This base carries the rail and belt drive of a dispensing robot's moving table. Datum: rail's middle, on the top face; x right, y rearward, in mm.

- Rail: 20 wide, 556 long, on x = 0; ten M5 screws at 60 pitch. It needs a side stop.
- NEMA 23 motor below (36, 190), shaft up. Shaft bracket: M4 at (36, 214.5) and (36, 224.5).
- Idler slider: key 26 x 12 about (36, -302), moving 4 each way along y; M4 locks at x = 19.5 and 52.5, y = -298.5; M4 jack screw from the front.
- Supports: M6 at x = -33 and 56, y = -191, -43 and 105; 5 mm pins at (18, -191) and (18, 105).
- Sensor: M3 at (-29 ± 3.5, -181.5); an 11 mm hole at (-29, -172) passes the lead's plug.
- End fittings, at x = ±34: M4 threads at y = 240; at y = 273.5, M4 screws pass from below into a block on the plate.
- Room: x -46 to 68, only ±48 behind y = 220; y -338 to 281.
- Load: 10 kg travelling ±200; belt pull 240 N.
- 300 a year.

Rail, motor and idler must keep their places to each other, so one plate carries all three. It is milled from 6061-T6, with rail seat, motor bore and dowel holes in one set-up.

The plate is 612 x 110 x 10 mm. The right edge lies at x = 66 because the motor's outer holes end at 62. Behind y = 219 the plate narrows to 88 mm for the tighter room. Ten millimetres gives the M5 and M6 screws full threads, and leaves 2.75 mm above and below the jack screw's 4.5 mm hole in the front edge.

Two 4 mm dowel holes at x = -12 take the rail's side stops. The idler's window is 34 mm long: the 26 mm key and 4 mm each way.

The weak place is the rear overhang. With 97 N at y = 200, 95 mm behind the last bolts, bed and steel rail together sag about 0.04 mm.

CAD program (OpenSCAD, mm):

```openscad
// Y bed: the plate under the table's rail and belt drive. Six M6 screws hold it on its supports, and two pins set it square.

$fn = 96;
eps = 0.01;

SIDES = [-1, 1];
M4_CLEARANCE = 4.5;
LEAD_IN = 0.4;
Y_TRAVEL = 400;
Y_MID = 378;
STIFFENER_Y = [170, 318, 466];
PIN_FIT = 5;
Y_RAIL_W = 20;
Y_RAIL_LENGTH = 556;
Y_RAIL_PITCH = 60;
Y_RAIL_SCREW = 5;
MOTOR_PITCH = 47.14;
MOTOR_PILOT = 38.1;
PLATE_T = 10;
Y_SPAN = 486;
IDLER_END = 37;
BRACKET_SCREW_X = [24.5, 34.5];
TENSIONER_X = [-19, 7];
GUIDE_W = 12;
TAKE_UP = 4;
LOCK_X = -2.5;
LOCK_Y = 16.5;
FLAG_REACH = 25;
SENSOR_HOLES = [[9.5, -3.5], [9.5, 3.5]];
SENSOR_WIRE = 11;  // the lead's hole passes its plug
BED_HALF = 44;
BED_WIDE = 66;
BED_SHOULDER = 219;
BED_END = 279;
Y_BELT_X = 36;
Y_MOTOR_Y = 190;
BED_BOLT_X = [-33, 56];
BED_BOLT_Y = 17;
BED_PIN_X = 18;
Y_FLAG_AT = [-29, 50];
Y_DOWEL_Y = [-210, 210];
TAIL_SCREW_X = 34;
TAIL_SCREW_Y = 240;
REAR_BLOCK_T = 10;
REAR_BLOCK_Y = 268.5;

rail_count = floor((Y_RAIL_LENGTH - 12) / Y_RAIL_PITCH) + 1;

MOTOR_HOLES = [for (a = SIDES, b = SIDES) [a, b] * MOTOR_PITCH / 2];
LOCK_HOLES = [for (s = SIDES) [LOCK_X, s * LOCK_Y]];
BRACKET_HOLES = [for (x = BRACKET_SCREW_X) [x, 0]];
RAIL_HOLES = [for (k = [0 : rail_count - 1]) [0, (k - (rail_count - 1) / 2) * Y_RAIL_PITCH]];
Y_DOWELS = [for (y = Y_DOWEL_Y) [-Y_RAIL_W / 2 - 2, y]];
Y_SENSOR_SEAT = [Y_FLAG_AT[0], Y_FLAG_AT[1] - FLAG_REACH + 3 - Y_TRAVEL / 2];
BED_BOLTS = [for (y = STIFFENER_Y, x = BED_BOLT_X) [x, y + BED_BOLT_Y - Y_MID]];
BED_PINS = [for (i = [0, 2]) [BED_PIN_X, STIFFENER_Y[i] + BED_BOLT_Y - Y_MID]];
TAIL_SCREWS = [for (s = SIDES) [s * TAIL_SCREW_X, TAIL_SCREW_Y]];
REAR_BLOCK_SCREWS = [for (s = SIDES) [s * TAIL_SCREW_X, REAR_BLOCK_Y + REAR_BLOCK_T / 2]];

front = Y_MOTOR_Y - Y_SPAN - IDLER_END;

module at(places) {
    for (p = places) translate(p) children();
}

// A hole down from z = 0.
module bore(d, depth = PLATE_T) {
    translate([0, 0, -depth - eps]) cylinder(d = d, h = depth + 2 * eps);
}

// A 45 degree lead-in at z = 0.
module sink(d) {
    translate([0, 0, -LEAD_IN - eps])
        cylinder(r1 = d / 2 - eps, r2 = d / 2 + LEAD_IN + eps, h = LEAD_IN + 2 * eps);
}

// A fitting bore with its lead-in.
module seat(d) {
    bore(d);
    sink(d);
}

module window(length, width, radius) {
    translate([0, 0, -PLATE_T - eps])
        linear_extrude(PLATE_T + 2 * eps)
            offset(r = radius) offset(delta = -radius)
                square([length, width], center = true);
}

// What a belt drive needs in its plate: the motor's NEMA 23 face, the bracket's threads, the tensioner's guide and lock threads, and the jack screw's hole.
module drive_seats(span) {
    bore(MOTOR_PILOT + 0.1);
    translate([0, 0, -PLATE_T]) mirror([0, 0, 1]) sink(MOTOR_PILOT + 0.1);
    at(MOTOR_HOLES) bore(5);
    at(BRACKET_HOLES) bore(4);
    translate([-span, 0, 0]) {
        translate([(TENSIONER_X[0] + TENSIONER_X[1]) / 2, 0, 0])
            window(TENSIONER_X[1] - TENSIONER_X[0] + 2 * TAKE_UP, GUIDE_W, 3.5);
        at(LOCK_HOLES) bore(4);
        translate([-IDLER_END, 0, -PLATE_T / 2]) rotate([0, -90, 0])
            bore(M4_CLEARANCE, IDLER_END + TENSIONER_X[0]);
    }
}

module sensor_seat() {
    at(SENSOR_HOLES) bore(3);
    bore(SENSOR_WIRE);
}

module plate() {
    translate([0, 0, -PLATE_T])
        linear_extrude(PLATE_T)
            offset(r = -5.5) offset(delta = 5.5)
                polygon([
                    [-BED_HALF, front], [BED_WIDE, front],
                    [BED_WIDE, BED_SHOULDER], [BED_HALF, BED_SHOULDER],
                    [BED_HALF, BED_END], [-BED_HALF, BED_END]
                ]);
}

difference() {
    plate();
    translate([Y_BELT_X, Y_MOTOR_Y, 0]) rotate(90) drive_seats(Y_SPAN);
    at(RAIL_HOLES) bore(Y_RAIL_SCREW);
    at(Y_DOWELS) seat(4);
    at(BED_PINS) seat(PIN_FIT);
    translate(Y_SENSOR_SEAT) rotate(-90) sensor_seat();
    at(BED_BOLTS) bore(6);
    at(TAIL_SCREWS) bore(4);
    at(REAR_BLOCK_SCREWS) bore(M4_CLEARANCE);
}
```
